Needed: the upper housing of a splash proof servo, which covers the gears, holds the output's upper bearing and mounts the servo. Heights are from its joint with the 40 x 20 mm deck below; X is from the output axis, with the case's middle at 10. It rests on a chassis plate at 1.4 mm by four screws in 4.6 mm holes, 49 x 10 mm about the middle. A bronze bush, 9.5 mm outside and 1.9 long, sits from 9.65 to 11.55 and takes 88 N. Above it a 6 x 1.2 O-ring seals a 6.4 mm shaft, which tapers to 5.9 mm between 12.7 and 13.2. Two 1.5 mm gear pins end at 10.8, at X 10.8 and 19.8; their gears reach 9.2 and 9.3. The first has a wheel 14.15 mm across from 6.2 up, the second one 15.09 mm across that ends at 0.9. The output wheel is 17.04 mm across and reaches 5.85; its lug, 2.4 mm wide and 6.8 long, sweeps from 5.85 to 8.45 and must stop 97 degrees each side of centre at 0.59 N m. Four 2 mm tapping screws come up at 35 x 15 mm about the middle, to 7.7. A silicone gasket, 0.55 mm wide and 1.14 high, runs round the joint with its middle 0.95 mm in from the edge; inside it the deck's locating lips, 1.35 mm in, rise to 1.38 at most. A label of 16.5 x 9.7 mm, 0.1 thick, goes on top. Yearly need: 100,000.

PBT-GF30, injection moulded, gives housing, mounting tabs and bearing seat in one piece.

The bush presses onto six ribs, 0.5 mm wide, on a 9.4 mm circle. It is 0.1 mm tight, and the ribs give so that the boss does not split. The gland above is 8.25 mm across and 1.5 high, which leaves the 1.2 mm cord about 0.93 mm.

Two stops hang from the roof, starting 4.8 mm out. The lug meets them over about 2 x 2.15 mm at 5.8 mm radius, so 590 / 5.8 = 102 N presses with 24 MPa. They are cored to 1 mm walls.

The output wheel's room is 17.6 mm across, which leaves about 0.2 mm a side at its top. Pins end in blind 1.51 mm holes, and screws form their thread in 1.6 mm pilots over about 7 mm, so none of these holes lets water in. The tabs are 3.6 mm thick, each hole slotted to the tab's end. A rebate 0.42 mm deep takes half of the joint's gasket.

The part in build123d (millimetres):

```python
"""Top case. Z = 0 is the servo's floor, so the joint with the deck is at Z = 24; X = 0 is the case's middle, so the output axis is at X = -10."""

from math import radians, tan
from build123d import *

CASE_L, CASE_W, CASE_R = 40, 20, 1
TOP_Z = 24
SHOULDER_Z = 33.3
DRAFT = 0.6
WALL = 1.3
FLOOR = 1.2
EDGE_R = 0.4
BLEND_R = 0.25
LEAD_IN, INSIDE_R = 0.3, 0.3
OUTPUT_X = -10
OVERTRAVEL = 7  # degrees beyond 90 each way, at which the lug meets the hard stops
MESH_1 = (0.3, 9, 51, 0.45, 20, 0, 0.24)  # motor to gear 1
MESH_4 = (0.6, 9, 27, 0.25, 25, 0.1, 0)  # gear 3 to the output
MIDDLE_X = OUTPUT_X + MESH_4[0] * (MESH_4[1] + MESH_4[2]) / 2
MOTOR_X = MIDDLE_X + MESH_1[0] * (MESH_1[1] + MESH_1[2]) / 2
END_PLAY, WHEEL_GAP = 0.15, 0.45  # over the output gear and gear 2, which rest on the deck; between wheels that overlap
OUTPUT_ROOM_D = 17.6
PIN_TOP_Z = 34.8
PIN_HOLE = 1.51
PIN_BOSS_D = 3.4
GEAR_1_Z, GEAR_1_FACE, GEAR_2_FACE, GEAR_3_FACE, OUTPUT_FACE = 21.55, 0.9, 2, 3, 4.5
GEAR_2_Z = GEAR_1_Z + GEAR_1_FACE + WHEEL_GAP
GEAR_3_Z = OUTPUT_Z = GEAR_2_Z + GEAR_2_FACE + WHEEL_GAP
BELL_TOP_Z = OUTPUT_Z + OUTPUT_FACE
TRAIN_TOP_Z = BELL_TOP_Z + WHEEL_GAP + GEAR_3_FACE
THRUST_Z = TRAIN_TOP_Z + END_PLAY
LUG_W = 2.4
TAB_L, TAB_W, TAB_Z, TAB_T, TAB_R = 55.8, 19, 25.4, 3.6, 1
MOUNT_X, MOUNT_Y, MOUNT_D, MOUNT_SLOT, MOUTH_R = 49, 10, 4.6, 2.2, 0.4  # standard servo mounting pattern
TAB_RIB_L, TAB_RIB_W, TAB_RIB_H = 49.4, 1.7, 0.7
ROOF_W, ROOF_LEAN, EAVE_Z, EAVE_R, CROWN_Z = 17.9, 0.1, 35.1, 0.25, 35.7
ROOF_FRONT_X, ROOF_FRONT_H, ROOF_REAR_X = -19.45, 0.9, 11.4
GROOVE_X, GROOVE_PITCH, GROOVE_W, GROOVE_DEPTH = -14.8, 4.05, 2.1, 0.25
GROOVE_ENDS = (6.2, 6.5, 6.2, 6.2, 6.2)  # the second stops short of the output boss
PLINTH_Z, PLINTH_X, PLINTH_L, PLINTH_W = 35.85, 6.5, 18, 11.7
PLINTH_FOOT_L, PLINTH_FOOT_W = 21.2, 13.4
LABEL_L, LABEL_W, LABEL_R, LABEL_T, LABEL_MARGIN = 16.5, 9.7, 0.7, 0.1, 0.2
BOSS_D, BOSS_RIM_Z, BOSS_TOP_D, BOSS_Z, BOSS_BORE = 12.7, 35.9, 8.9, 37.8, 6.2
CEILING_Z, ATTIC_X0, ATTIC_X1, ATTIC_W, ATTIC_R = 34, -17.4, 8.6, 15.2, 4.7  # room under the roof
ALCOVE_X1, ALCOVE_W = 14.4, 9.6  # room under the label
STOP_T, STOP_WALL, STOP_Y, STOP_Z = 3, 1, 4.8, OUTPUT_Z + OUTPUT_FACE + WHEEL_GAP
BUSH_Z = 33.65
BUSH_H = 1.9
BUSH_SEAT_D = 9.4
BUSH_BOSS_D = 12
CRUSH_RIBS, CRUSH_RIB_W, CRUSH_RIB_H = 6, 0.5, 0.1  # they form the bush's seat and give as it is pressed in, so that the boss does not split
GLAND_D = 8.25
GLAND_H = 1.5
SCREW_X = 35
SCREW_Y = 15
SCREW_HOLE, SCREW_PILOT, SCREW_PILOT_Z, SCREW_BOSS_D = 2.2, 1.6, 32.3, 3.8
GASKET_INSET = 0.95
GASKET_R = 0.9
LAND, REBATE_H = 0.55, 0.42  # each side of a joint has half of the gasket's room
SCREW_PLACES = [(i * SCREW_X / 2, j * SCREW_Y / 2) for i in (-1, 1) for j in (-1, 1)]
UP = (Align.CENTER, Align.CENTER, Align.MIN)


def level(z):
    return Plane.XY.offset(z)


def edges_at(part, z):
    """The edges of the part's level faces at this height."""
    return ShapeList(edge for face in part.faces().filter_by(Axis.Z) if abs(face.center().Z - z) < 0.001 for edge in face.edges())


def lean(height):
    """What the draft adds to a radius over this height."""
    return height * tan(radians(DRAFT))


def case_outline(inset=0, radius=CASE_R):
    with BuildSketch() as outline:
        RectangleRounded(CASE_L - 2 * inset, CASE_W - 2 * inset, radius)
    return outline.sketch


def rebate_outline():
    return case_outline(LAND, GASKET_R + GASKET_INSET - LAND)


def room_outline(inset, boss_d=SCREW_BOSS_D):
    """The inside of a case layer, with a screw boss blended into each corner."""
    with BuildSketch() as outline:
        Rectangle(CASE_L - 2 * inset, CASE_W - 2 * inset)
        with Locations(*[(x * CASE_L / SCREW_X, y * CASE_W / SCREW_Y) for x, y in SCREW_PLACES]):
            RectangleRounded(CASE_L - SCREW_X + boss_d, CASE_W - SCREW_Y + boss_d, boss_d / 2, mode=Mode.SUBTRACT)
    return outline.sketch


def roof_section(sink=0):
    """Across the crowned roof; sink lowers its sides and its crown."""
    foot, eave = ROOF_W / 2 - sink, ROOF_W / 2 - ROOF_LEAN - sink
    with BuildSketch() as section:
        with BuildLine():
            Polyline((-eave, EAVE_Z - sink), (-foot, SHOULDER_Z), (foot, SHOULDER_Z), (eave, EAVE_Z - sink))
            ThreePointArc((eave, EAVE_Z - sink), (0, CROWN_Z - sink), (-eave, EAVE_Z - sink))
        make_face()
        fillet(section.vertices().group_by(Axis.Y)[-1], EAVE_R)
    return section.sketch


def roof():
    """The crowned roof with its sloping ends and five shallow grooves a side."""
    rise = PLINTH_Z - SHOULDER_Z
    front_rise = rise - ROOF_FRONT_H
    with BuildPart() as part:
        extrude(Plane.YZ * roof_section(), CASE_L / 2, both=True)
        with BuildSketch(Plane.XZ):
            Polygon((ROOF_FRONT_X, SHOULDER_Z), (ROOF_REAR_X, SHOULDER_Z), (ROOF_REAR_X - rise, PLINTH_Z),
                    (ROOF_FRONT_X + front_rise, PLINTH_Z), (ROOF_FRONT_X, SHOULDER_Z + ROOF_FRONT_H), align=None)
        extrude(amount=CASE_W, both=True, mode=Mode.INTERSECT)
        for k, end in enumerate(GROOVE_ENDS):
            with BuildSketch(Plane.YZ.offset(GROOVE_X + k * GROOVE_PITCH)):
                with Locations((0, SHOULDER_Z)):
                    Rectangle(CASE_W, rise, align=(Align.CENTER, Align.MIN))
                    Rectangle(2 * end, rise, align=(Align.CENTER, Align.MIN), mode=Mode.SUBTRACT)
                add(roof_section(GROOVE_DEPTH), mode=Mode.SUBTRACT)
            extrude(amount=GROOVE_W, mode=Mode.SUBTRACT)
    return part.part


def tabs():
    """Both mounting tabs as one plate, with their slotted holes and ribs."""
    with BuildPart() as part:
        with BuildSketch(level(TAB_Z)) as plate:
            RectangleRounded(TAB_L, TAB_W, TAB_R)
            with GridLocations(MOUNT_X, MOUNT_Y, 2, 2):
                Circle(MOUNT_D / 2, mode=Mode.SUBTRACT)
            with GridLocations(TAB_L, MOUNT_Y, 2, 2):
                Rectangle(TAB_L - MOUNT_X, MOUNT_SLOT, mode=Mode.SUBTRACT)
            fillet([v for v in plate.vertices() if abs(abs(abs(v.Y) - MOUNT_Y / 2) - MOUNT_SLOT / 2) < 0.01], MOUTH_R)
        extrude(amount=TAB_T)
        draft(part.faces() - part.faces().filter_by(Axis.Z), level(TAB_Z), DRAFT)
        fillet(part.edges().group_by(Axis.Z)[-1], EDGE_R / 2)
        with BuildSketch(level(TAB_Z + TAB_T)):
            SlotOverall(TAB_RIB_L, TAB_RIB_W)
        extrude(amount=TAB_RIB_H)
        fillet(part.edges().group_by(Axis.Z)[-1], EDGE_R / 2)
        fillet([edge for edge in edges_at(part, TAB_Z + TAB_T) if edge.bounding_box().max.X < TAB_RIB_L / 2 + BLEND_R
                and abs(edge.center().Y) < TAB_RIB_W and edge.center().X > -TAB_RIB_L / 2 - BLEND_R], BLEND_R)
        # Blends into the end walls
        wall_x = CASE_L / 2 - lean(TAB_Z + TAB_T + 2 * EDGE_R - TOP_Z)
        with BuildSketch(Plane.XZ), Locations((0, TAB_Z + TAB_T)):
            Rectangle(2 * (wall_x + EDGE_R), EDGE_R, align=(Align.CENTER, Align.MIN))
            with Locations((wall_x + EDGE_R, EDGE_R), (-wall_x - EDGE_R, EDGE_R)):
                Circle(EDGE_R, mode=Mode.SUBTRACT)
        extrude(amount=CASE_W / 2 - CASE_R, both=True)
    return part.part


def plinth():
    """Carries the label; its edges are rounded."""
    with BuildPart() as part:
        with BuildSketch(level(SHOULDER_Z)), Locations((PLINTH_X, 0)):
            Rectangle(PLINTH_FOOT_L, PLINTH_FOOT_W)
        with BuildSketch(level(PLINTH_Z)), Locations((PLINTH_X, 0)):
            Rectangle(PLINTH_L, PLINTH_W)
        loft(ruled=True)
        fillet(part.edges() - edges_at(part, SHOULDER_Z), BLEND_R)
    return part.part


def stop_outline(thickness, y0, y1, behind=0):
    """A strip of both travel stops, square to the face that the lug meets."""
    with BuildSketch() as outline:
        with Locations(Location((OUTPUT_X, 0, 0), (0, 0, -OVERTRAVEL))), Locations((LUG_W / 2 + behind, y0)):
            Rectangle(thickness, y1 - y0, align=(Align.MIN, Align.MIN))
        mirror(about=Plane.XZ)
    return outline.sketch


under_shoulder, gland_z = SHOULDER_Z - FLOOR, BUSH_Z + BUSH_H
with BuildPart() as part:
    extrude(level(TOP_Z) * case_outline(), SHOULDER_Z - TOP_Z, taper=DRAFT)
    fillet(part.edges().group_by(Axis.Z)[-1], EDGE_R)
    add(tabs())
    add(roof())
    # Plinth with the recess for the label
    add(plinth())
    with BuildSketch(level(PLINTH_Z)), Locations((PLINTH_X, 0)):
        RectangleRounded(LABEL_L + 2 * LABEL_MARGIN, LABEL_W + 2 * LABEL_MARGIN, LABEL_R + LABEL_MARGIN)
    extrude(amount=-LABEL_T, mode=Mode.SUBTRACT)
    # Conical output boss
    with BuildSketch(Plane.XZ.shift_origin((OUTPUT_X, 0, 0))) as cone:
        Polygon((0, CEILING_Z), (BOSS_D / 2, CEILING_Z), (BOSS_D / 2, BOSS_RIM_Z), (BOSS_TOP_D / 2, BOSS_Z), (0, BOSS_Z), align=None)
        fillet(cone.vertices().group_by(Axis.Y)[-1].sort_by(Axis.X)[-1], EDGE_R)
    revolve(axis=Axis((OUTPUT_X, 0, 0), (0, 0, 1)))
    # Gear room, with the rebate for the gasket
    extrude(level(TOP_Z) * rebate_outline(), REBATE_H, mode=Mode.SUBTRACT)
    extrude(level(TOP_Z + REBATE_H) * room_outline(WALL), under_shoulder - TOP_Z - REBATE_H, taper=DRAFT, mode=Mode.SUBTRACT)
    with BuildSketch(level(TOP_Z + REBATE_H)), Locations((OUTPUT_X, 0)):
        Circle(OUTPUT_ROOM_D / 2)
    extrude(amount=STOP_Z - TOP_Z - REBATE_H, taper=DRAFT, mode=Mode.SUBTRACT)
    with BuildSketch(level(under_shoulder)) as attic:
        with Locations((ATTIC_X0, 0)):
            Rectangle(ATTIC_X1 - ATTIC_X0, ATTIC_W, align=(Align.MIN, Align.CENTER))
        fillet(attic.vertices().group_by(Axis.X)[0], ATTIC_R)
        Rectangle(ALCOVE_X1, ALCOVE_W, align=(Align.MIN, Align.CENTER))
        fillet(attic.vertices().filter_by_position(Axis.X, 0, ALCOVE_X1), CASE_R)
    extrude(amount=CEILING_Z - under_shoulder, mode=Mode.SUBTRACT)
    fillet(edges_at(part, CEILING_Z), INSIDE_R)
    # Bosses for the bush and the gear pins, and the two cored travel stops
    with Locations((OUTPUT_X, 0, BUSH_Z)):
        Cylinder(BUSH_BOSS_D / 2, CEILING_Z - BUSH_Z, align=UP)
    with Locations((MIDDLE_X, 0, THRUST_Z), (MOTOR_X, 0, THRUST_Z)):
        Cylinder(PIN_BOSS_D / 2, CEILING_Z - THRUST_Z, align=UP)
    extrude(level(STOP_Z) * stop_outline(STOP_T, STOP_Y, (CASE_W - WALL) / 2), under_shoulder - STOP_Z)
    extrude(level(under_shoulder) * stop_outline(STOP_T, STOP_Y, (ATTIC_W + WALL) / 2), CEILING_Z - under_shoulder)
    for end_y, top_z in ((CASE_W / 2 - WALL, under_shoulder), (ATTIC_W / 2, CEILING_Z)):
        extrude(level(STOP_Z) * stop_outline(STOP_T - 2 * STOP_WALL, STOP_Y + STOP_WALL, end_y, STOP_WALL), top_z - STOP_Z, mode=Mode.SUBTRACT)
    # Seats of the bush and the shaft ring, and the bore above them, each with a lead-in
    for d, z0, z1 in ((BUSH_SEAT_D, BUSH_Z, gland_z), (GLAND_D, gland_z, gland_z + GLAND_H), (BOSS_BORE, gland_z + GLAND_H, BOSS_Z)):
        with Locations((OUTPUT_X, 0, z0)):
            Cylinder(d / 2, z1 - z0, align=UP, mode=Mode.SUBTRACT)
            Cone(d / 2 + LEAD_IN * 0.75, d / 2, LEAD_IN, align=UP, mode=Mode.SUBTRACT)
    # The bush's seat is relieved between its crush ribs
    with BuildSketch(level(BUSH_Z)), Locations((OUTPUT_X, 0)):
        Circle(BUSH_SEAT_D / 2 + CRUSH_RIB_H)
        with PolarLocations(BUSH_SEAT_D / 2, CRUSH_RIBS, start_angle=90):
            Rectangle(WALL, CRUSH_RIB_W, mode=Mode.SUBTRACT)
    extrude(amount=BUSH_H, mode=Mode.SUBTRACT)
    # Blind holes for the pins and the case screws
    with Locations((MIDDLE_X, 0, THRUST_Z), (MOTOR_X, 0, THRUST_Z)):
        Cylinder(PIN_HOLE / 2, PIN_TOP_Z + END_PLAY - THRUST_Z, align=UP, mode=Mode.SUBTRACT)
        Cone(PIN_HOLE / 2 + LEAD_IN / 2, PIN_HOLE / 2, LEAD_IN, align=UP, mode=Mode.SUBTRACT)
    with Locations(*[(x, y, TOP_Z + REBATE_H) for x, y in SCREW_PLACES]):
        Cylinder(SCREW_PILOT / 2, SCREW_PILOT_Z - TOP_Z - REBATE_H, align=UP, mode=Mode.SUBTRACT)
        Cone(SCREW_HOLE / 2, SCREW_PILOT / 2, 2 * LEAD_IN, align=UP, mode=Mode.SUBTRACT)

result = part.part
```
